An operator's touchscreen stands on a floor post. Design the fixed rear of its case, which carries everything while the hood comes off forward.

The datum is the middle of the screen, on the outside of the hood's front sheet: x down the screen, y across, z out.

- The hood's side walls are 300 mm apart inside. They reach back to z -70, up to x -108 and, at that depth, down to about x 162. The hood's front sheet is 2 mm thick; below, it folds back along the walls' lower edges to z -70.
- Tabs on the hood take M5 screws from behind at x -70 and 80, y ±140.
- The panel computer weighs 1.9 kg and gives off 20 W. Its rear face is at z -47, with M4 threads on a 100 mm square about the datum. It needs air behind it.
- The post, a 45 mm square steel tube, meets the rear at x -54, leaning 40° from square. The screen's cable comes up inside it.

Indoors, wiped daily; 120 a year.

The post can be welded straight to a steel back, so the case needs no bracket. I use 3 mm S235, laser-cut with all its holes and bent once. It is painted after welding, as bare steel would rust under the daily wiping.

The main face lies at z -70 and the bend turns it forward over the top, where it ends 0.5 mm behind the hood's front sheet. The bend's 18 mm outer radius follows the side walls. At 299 mm the back is 1 mm narrower than the hood, which therefore slides off without scraping.

Four 4.5 mm holes on the 100 mm square take the computer's screws, M4 x 30, each through a 20 mm spacer. Between its rear and this sheet remain 20 mm for air and plugs. Sixteen slots, 40 by 4 mm, open about 25 cm² for the 20 W; they stand in four groups, clear of the screws and the post. Four 5.5 mm holes hold the hood. One 24 mm hole at x -54 opens into the post for the cable.

CAD program (CadQuery, mm):

```python
"""Console back."""

import math
import cadquery as cq

THIN = 3
CLEAR = {3: 3.4, 4: 4.5, 5: 5.5, 6: 6.6, 8: 9, 10: 11, 12: 13.5}
PAD_H = 3  # rubber pads under the post's floor plate
CONSOLE_AT, CONSOLE_TILT = (-442, 620, 756), 45
CONSOLE_W, CONSOLE_NOSE, CONSOLE_DEEP, CONSOLE_BACK = 306, 130, 70, -108
CONSOLE_CHIN, CONSOLE_R, CONSOLE_T = 64, 18, 2
VESA = 100
CONSOLE_SCREWS = [(x, y) for x in (-70, 80) for y in (-140, 140)]
STAND_T = 8
STAND_FOOT_X = -594
STAND_LEAN = 5
SIDES = (-1, 1)


def tan(degrees):
    return math.tan(math.radians(degrees))


def sin(degrees):
    return math.sin(math.radians(degrees))


def cos(degrees):
    return math.cos(math.radians(degrees))


def square(pitch_x, pitch_y, x=0, y=0):
    return [(x + i * pitch_x / 2, y + k * pitch_y / 2) for i in SIDES for k in SIDES]


STAND_TOP = PAD_H + STAND_T
STAND_L = ((CONSOLE_AT[0] - STAND_FOOT_X) * sin(CONSOLE_TILT) + (CONSOLE_AT[2] - STAND_TOP) * cos(CONSOLE_TILT) - CONSOLE_DEEP) / cos(CONSOLE_TILT - STAND_LEAN)
STAND_MEETS = (
    (STAND_FOOT_X + STAND_L * sin(STAND_LEAN) - CONSOLE_AT[0]) * cos(CONSOLE_TILT)
    - (STAND_TOP + STAND_L * cos(STAND_LEAN) - CONSOLE_AT[2]) * sin(CONSOLE_TILT)
)
NOSE_X = CONSOLE_NOSE - CONSOLE_T / 2 * tan(CONSOLE_CHIN / 2)
BACK_TOP = -CONSOLE_T - 0.5
BACK_END = NOSE_X + (CONSOLE_DEEP - 1) / tan(CONSOLE_CHIN) - 4
CONSOLE_INSIDE = CONSOLE_W - 2 * THIN

outer = (CONSOLE_BACK, -CONSOLE_DEEP)
inner = (CONSOLE_BACK + THIN, THIN - CONSOLE_DEEP)

# bent sheet
piece = (
    cq.Workplane("XZ")
    .polyline([
        (outer[0], BACK_TOP),
        outer,
        (BACK_END, outer[1]),
        (BACK_END, inner[1]),
        inner,
        (inner[0], BACK_TOP),
    ])
    .close()
    .extrude((CONSOLE_INSIDE - 1) / 2, both=True)
    .edges(cq.selectors.NearestToPointSelector((outer[0], 0, outer[1])))
    .fillet(CONSOLE_R)
    .edges(cq.selectors.NearestToPointSelector((inner[0], 0, inner[1])))
    .fillet(CONSOLE_R - THIN)
)

# screws, VESA mount and the stand's cable hole
floor = cq.Workplane("XY", origin=(0, 0, -CONSOLE_DEEP))
for d, places in ((CLEAR[5], CONSOLE_SCREWS), (CLEAR[4], square(VESA, VESA)), (24, [(STAND_MEETS, 0)])):
    piece = piece.cut(floor.pushPoints(places).circle(d / 2).extrude(THIN))

# vents
vents = [(x + dx, y) for x, y in square(110, 190, 20) for dx in (-15, -5, 5, 15)]
piece = piece.cut(floor.pushPoints(vents).slot2D(40, 4, 90).extrude(THIN))

result = piece
```
